An operator opens and shuts a 12 mm outlet with this screw, which carries a soft sealing ring.

- Datum: the flat seat round the outlet, z outwards.
- Fixed thread: M10 x 1.5, from z = 10.5 to 18.5. Its lower end face is the stop when the valve is open. The thread is in a separate bush: screw and ring are fitted to it first and go in through a 20.9 mm hole, where the bush is then bonded.
- Sealing ring: 4 mm tall when free, to be squeezed to 3.25 mm and no further. Bore 15 mm for 2 mm, then 13.5 mm for 2 mm; 19 mm across at the back. It must snap on.
- Fully open, the valve must not throttle the outlet.
- Turned from outside with a flat screwdriver, at both ends of travel; up to 250 N along the axis.
- Acid meal, washed often.
- Two a year.

The screw sits in acid meal, so I turn it from ABS bar, in one piece.

Its end is a nose 15 mm across and 1.25 mm long, which lands on the seat and ends the squeeze. Behind it a 13.5 mm neck, 2 mm long, holds the ring, and a 19 mm disc, 2 mm thick, backs it. The disc's top is at 5.25 mm, so the screw rises 5.25 mm before it meets the stop. The gap round the outlet is then π × 12 × 5.25 = 198 mm², more than the hole's 113 mm².

Above the disc the shank is relieved to 8 mm for 3 mm, so that the disc meets the stop squarely with no thread run-out in the way. At 250 N this section sees 5 MPa: compression when the valve is shut, tension when the disc is driven against the stop. ABS bears about 40 MPa in tension. The thread goes on to 27.25 mm: shut, 8.75 mm still stand out of the fixed thread, with a slot 1.6 mm wide and 2 deep.

CAD program (build123d, mm):

```python
"""Pylorus screw. M10; z = 0 is the face of the nose."""

from build123d import *

CHAMFER, EDGE = 1, 0.5  # on turned pieces: where a thread starts, and on other edges
SCREW_D = 10
SCREW_L = 22
SCREW_SLOT = (1.6, 2)
STOPPER_SEATED = 3.25
DISC_D, DISC_T, SCREW_RELIEF_D, SCREW_RELIEF_L = 19, 2, 8, 3  # the screw's disc backs the stopper, and meets the bush when the pylorus is open
NOSE_D, NOSE_L, NOSE_NECK_D = 15, 1.25, 13.5  # the stopper snaps over this, and it lands on the lid when the pylorus is shut
DISC_TOP = STOPPER_SEATED + DISC_T
DOWN = (Align.CENTER, Align.CENTER, Align.MAX)


def outline(*points):
    """A closed outline of (radius, z) points, to revolve about z."""
    return Face(Wire.make_polygon([(r, 0, z) for r, z in points]))


r, nose, neck, relief, top = SCREW_D / 2, NOSE_D / 2, NOSE_NECK_D / 2, SCREW_RELIEF_D / 2, DISC_TOP + SCREW_L
with BuildPart() as part:
    revolve(outline((0, 0), (nose - EDGE, 0), (nose, EDGE), (nose, NOSE_L), (neck, NOSE_L), (neck, STOPPER_SEATED), (DISC_D / 2, STOPPER_SEATED), (DISC_D / 2, DISC_TOP),
                    (relief, DISC_TOP), (relief, DISC_TOP + SCREW_RELIEF_L), (r, DISC_TOP + SCREW_RELIEF_L), (r, top - CHAMFER), (r - CHAMFER, top), (0, top)))
    with Locations((0, 0, top)):
        Box(SCREW_D, *SCREW_SLOT, align=DOWN, mode=Mode.SUBTRACT)  # screwdriver slot

result = part.part
```
